This part hangs a pull-out keyboard drawer in a 19-inch rack, from the front posts only: M6 cage nuts 465.1 mm apart across and 44.45 mm in height, 450 mm between the posts, 88.9 mm of height. Measured from the panel's front and the part's lower edge, it carries two slides 450 mm long, their outer faces 439 mm apart, each held by three M4 × 6 screws through a 1.2 mm rail, 36, 205 and 380 mm back and 23 mm up; the keyboard passes 82.5 mm up, the keyboard's lead is tied to the left wall 435 mm back and 76 mm up, and an M4 earth stud goes on that wall. The moving parts and their load weigh 150 N, centred 235 mm back, and a sideways push on the open drawer adds 270 N along each slide; cabinet air must pass, and 3,000 are needed a year.

Everything hangs behind the posts, so the ears decide the material: 150 N × 0.235 m is 35 N m before the part's own weight. I use S235, 1.5 mm thick, with an estimated 220 MPa in the worse ear under wide washers, to be tested.

One sheet makes the top, two sides and two ears, and the front, back and underside stay open. It is turret punched, bent and powder coated, with the ears' backs masked for earthing. Notches separate the ears from the top's bends.

The body is 442 mm wide outside. The screws end 3.3 mm beyond each side, so 448.6 mm passes the posts. Plain 1.5 mm sheet holds only two turns of M4 thread; collars drawn 1.5 mm outwards double that and leave the inside flat for the slides.

The top's underside is 86.6 mm up, 4.1 mm over the keyboard. It has 48 vent slots of 40 × 5 mm. The ears' 10 × 7 mm slots give the M6 screws room to adjust.

The model, in FreeCAD:

```python
"""Housing."""

import math

import FreeCAD as App
import Part
from FreeCAD import Vector

T = 1.5
BEND_R = 1.5  # inside
RELIEF = 3.9  # notch where two bends meet, from the outer faces
M4 = 4
COLLAR_H = 1.5  # drawn collars for the slides' screws: 3 of M4 thread, tightened to 1 N m
TIE_L, TIE_W, TIE_PITCH = 5, 2, 5  # pair of slots for a cable tie round the keyboard's lead
PANEL_W, PANEL_H = 482.6, 88.1
RACK_X, RACK_Z = 465.1, 44.45  # between the ear holes
EAR_SLOT_L, EAR_SLOT_W = 10, 7  # for M6 with wide steel washers: shut, with 10 kg, the right ear bears 220 MPa and the rear sinks 0.4
EAR_R = 3
BODY_W, BODY_D = 442, 450  # 448.6 over the screw tips, for the 450 between the posts
VENT_L, VENT_W = 40, 5
VENT_FIRST, VENT_PITCH, VENT_COUNT = 46, 13, 12  # each way from the middle
VENT_ROWS = (315, 386)
SPARE_D, SPARE_Y, SPARE_Z = 4, (104, 322), 21  # spare fixing holes
WALL_TIE = (435, 76)  # on the left side: the fixed end of the lead's 600 long service loop
WALL_EARTH = (300, 68)  # earth stud inside the left side, on bare metal
SLIDE_Z = 23
OUTER_Y = (36, 205, 380)  # screws into the housing
VENTS = [(s * (VENT_FIRST + i * VENT_PITCH), y) for y in VENT_ROWS for s in (-1, 1) for i in range(VENT_COUNT)]

X, Y, Z = Vector(1, 0, 0), Vector(0, 1, 0), Vector(0, 0, 1)


def line(start, end):
    return Part.LineSegment(start, end)


def bend(start, centre, end):
    """Quarter circle."""
    middle = centre + (start + end - centre * 2) * math.sqrt(0.5)
    return Part.Arc(start, middle, end)


def prism(outline, direction):
    wire = Part.Wire([curve.toShape() for curve in outline])
    return Part.Face(wire).extrude(direction)


def slot(centre, along, length, width, direction):
    """Length is over the round ends."""
    across = along.cross(direction).normalize() * (width / 2)
    tip = along * (length / 2)
    a = centre + along * ((length - width) / 2)
    b = centre - along * ((length - width) / 2)
    return prism(
        [
            line(b + across, a + across),
            Part.Arc(a + across, centre + tip, a - across),
            line(a - across, b - across),
            Part.Arc(b - across, centre - tip, b + across),
        ],
        direction,
    )


def tie_slots(centre):
    """The lead runs between them, along y."""
    return [slot(centre + Z * (s * TIE_PITCH / 2), Y, TIE_L, TIE_W, X * -T) for s in (-1, 1)]


inside = BODY_W / 2 - T
outer_r = BEND_R + T

# half of the top, and the right side
centre = Vector(BODY_W / 2 - outer_r, 0, PANEL_H - outer_r)
housing = prism(
    [
        line(Vector(0, 0, PANEL_H), centre + Z * outer_r),
        bend(centre + Z * outer_r, centre, centre + X * outer_r),
        line(centre + X * outer_r, Vector(BODY_W / 2, 0, 0)),
        line(Vector(BODY_W / 2, 0, 0), Vector(inside, 0, 0)),
        line(Vector(inside, 0, 0), centre + X * BEND_R),
        bend(centre + X * BEND_R, centre, centre + Z * BEND_R),
        line(centre + Z * BEND_R, Vector(0, 0, PANEL_H - T)),
        line(Vector(0, 0, PANEL_H - T), Vector(0, 0, PANEL_H)),
    ],
    Y * BODY_D,
)

# the side's front edge turns out into the ear
housing = housing.cut(Part.makeBox(T, outer_r, PANEL_H, Vector(inside, 0, 0)))
centre = Vector(BODY_W / 2 + BEND_R, outer_r, 0)
ear = prism(
    [
        line(Vector(inside, RELIEF, 0), centre - X * outer_r),
        bend(centre - X * outer_r, centre, centre - Y * outer_r),
        line(centre - Y * outer_r, Vector(PANEL_W / 2, 0, 0)),
        line(Vector(PANEL_W / 2, 0, 0), Vector(PANEL_W / 2, T, 0)),
        line(Vector(PANEL_W / 2, T, 0), centre - Y * BEND_R),
        bend(centre - Y * BEND_R, centre, centre - X * BEND_R),
        line(centre - X * BEND_R, Vector(BODY_W / 2, RELIEF, 0)),
        line(Vector(BODY_W / 2, RELIEF, 0), Vector(inside, RELIEF, 0)),
    ],
    Z * PANEL_H,
)
notch = Part.makeBox(
    2 * RELIEF - T, RELIEF, RELIEF, Vector(BODY_W / 2 - RELIEF, 0, PANEL_H - RELIEF)
)
housing = housing.fuse(ear).cut(notch).removeSplitter()
ear_corners = [
    e for e in housing.Edges
    if e.BoundBox.XMin > PANEL_W / 2 - 0.01 and e.BoundBox.ZLength < 0.01
]
rear_corner = [
    e for e in housing.Edges
    if e.BoundBox.YMin > BODY_D - 0.01 and e.BoundBox.ZMax < 0.01
]
housing = housing.makeFillet(EAR_R, ear_corners + rear_corner)

ear_slots = [
    slot(Vector(RACK_X / 2, 0, (PANEL_H + s * RACK_Z) / 2), X, EAR_SLOT_L, EAR_SLOT_W, Y * T)
    for s in (-1, 1)
]
screws = [Vector(BODY_W / 2, y, SLIDE_Z) for y in OUTER_Y]
spares = [Vector(inside, y, SPARE_Z) for y in SPARE_Y]
collars = [Part.makeCylinder((M4 + T) / 2, COLLAR_H, p, X) for p in screws]
holes = [Part.makeCylinder(M4 / 2, 4 * T, p - X * (2 * T), X) for p in screws]
holes += [Part.makeCylinder(SPARE_D / 2, T, p, X) for p in spares]
housing = housing.cut(ear_slots).fuse(collars).cut(holes)
housing = housing.fuse(housing.mirror(Vector(0, 0, 0), X)).removeSplitter()

vents = [slot(Vector(x, y, PANEL_H), Y, VENT_L, VENT_W, Z * -T) for x, y in VENTS]
earth = Part.makeCylinder(M4 / 2, T, Vector(-inside, *WALL_EARTH), X * -1)
housing = housing.cut(vents + tie_slots(Vector(-inside, *WALL_TIE)) + [earth])

result = housing.removeSplitter()
Part.show(result)
```
